Through a low side opening in a sweeper's body, dealers reach the roller brush. This is the door for it. Positions are (x rearward, z above ground), in mm.

- Opening: x 570 to 938, top at z 360, upper corners rounded to a radius of 24. The body's lower edge is z 103. The door's outer face is flush with the body.
- Hinges: two lift-off barrels, 10 in diameter, axis at x 929 and 2 behind the outer face. Their fixed halves reach z 127–147 and 285–305; the door carries the halves above them, each 20 high. To come off, the door rises 11.
- Closing: one hand knob with an M6 stud at (598, 252).
- A rotating brush needs the room below a line from (570, 138) to (630, 100).
- It is seen, rained on and knocked by feet.
- 600 a year, left and right.

The door is a flat sheet of S235, 1.52 mm thick and about 1 kg. It can stay flat and thin because it is held along one edge by the hinges and near the other by the knob. A hard kick will dent it. Its cut edges are broken by 0.3 mm for the hand that opens it, and it is painted white, since bare S235 would rust.

The gap to the opening is 4 mm at front and top. The lower front corner is cut off at a slant, above the brush's room.

Two stepped notches in the rear edge make room for the hinges. Beside its own half of each barrel the sheet ends 0.1 mm from the steel, ready to weld. Beside the fixed half it stands back 2 mm, and this part of the notch runs 11 mm further down, so the door can be lifted off without striking the barrel.

The upper rear corner is cut off at 45 degrees, 24 mm along each edge, so that the door can come off while the body is in place. The sheet reaches 4 mm past the hinges' axis, so on an open door this corner stands under the edge of the opening. Rounded to 20 like the upper front one, it would strike that edge after about 5 mm at most of the 11. Cut off, and opened to a right angle, the door rises 11 with almost 4 mm to spare. In return, the gap in that corner is 13 mm wide.

The knob's hole is 9 mm for a 6 mm stud, which forgives small errors of the weldment. Being flat, the same blank serves both sides.

The model, in FreeCAD:

```python
"""Door, drawn lying flat: x runs rearward, y is the height above the ground, and z is the sheet's thickness."""

import FreeCAD as App
import Part
from FreeCAD import Vector

THIN = 1.52
CLEAR = {3: 3.4, 4: 4.5, 6: 6.6, 8: 9, 10: 11, 12: 13}
SILL = 103
DOOR_FRONT = 570
DOOR_TOP = 360
DOOR_GAP = 4

HINGE, HINGE_ZS, HINGE_D, HINGE_HALF, DOOR_LIFT, DOOR_KNOB = (929, 456), (147, 305), 10, 20, 11, (598, 252)

front, rear, top, barrel = DOOR_FRONT + DOOR_GAP, HINGE[0] + 4, DOOR_TOP - DOOR_GAP, HINGE[0] - HINGE_D / 2
notches = [p for z in HINGE_ZS for p in ((rear, z - HINGE_HALF - DOOR_LIFT), (barrel - 2, z - HINGE_HALF - DOOR_LIFT), (barrel - 2, z + 1), (barrel - 0.1, z + 1), (barrel - 0.1, z + HINGE_HALF + 1), (rear, z + HINGE_HALF + 1))]

# The upper rear corner is cut off, so that an open door clears the edge of the opening as it is lifted off.
corners = [(front, top), (front, 142), (636, SILL), (rear, SILL), *notches, (rear, top - 24), (rear - 24, top)]
points = [Vector(x, y, 0) for x, y in corners]
door = Part.Face(Part.makePolygon(points + points[:1])).extrude(Vector(0, 0, THIN))

for x, y, radius in ((front, top, 20), (front, 142, 10), (636, SILL, 30)):
    middle = Vector(x, y, THIN / 2)
    door = door.makeFillet(radius, [e for e in door.Edges if (e.CenterOfMass - middle).Length < 0.001])

result = door.cut(Part.makeCylinder(CLEAR[8] / 2, THIN + 2, Vector(*DOOR_KNOB, -1)))
Part.show(result)
```
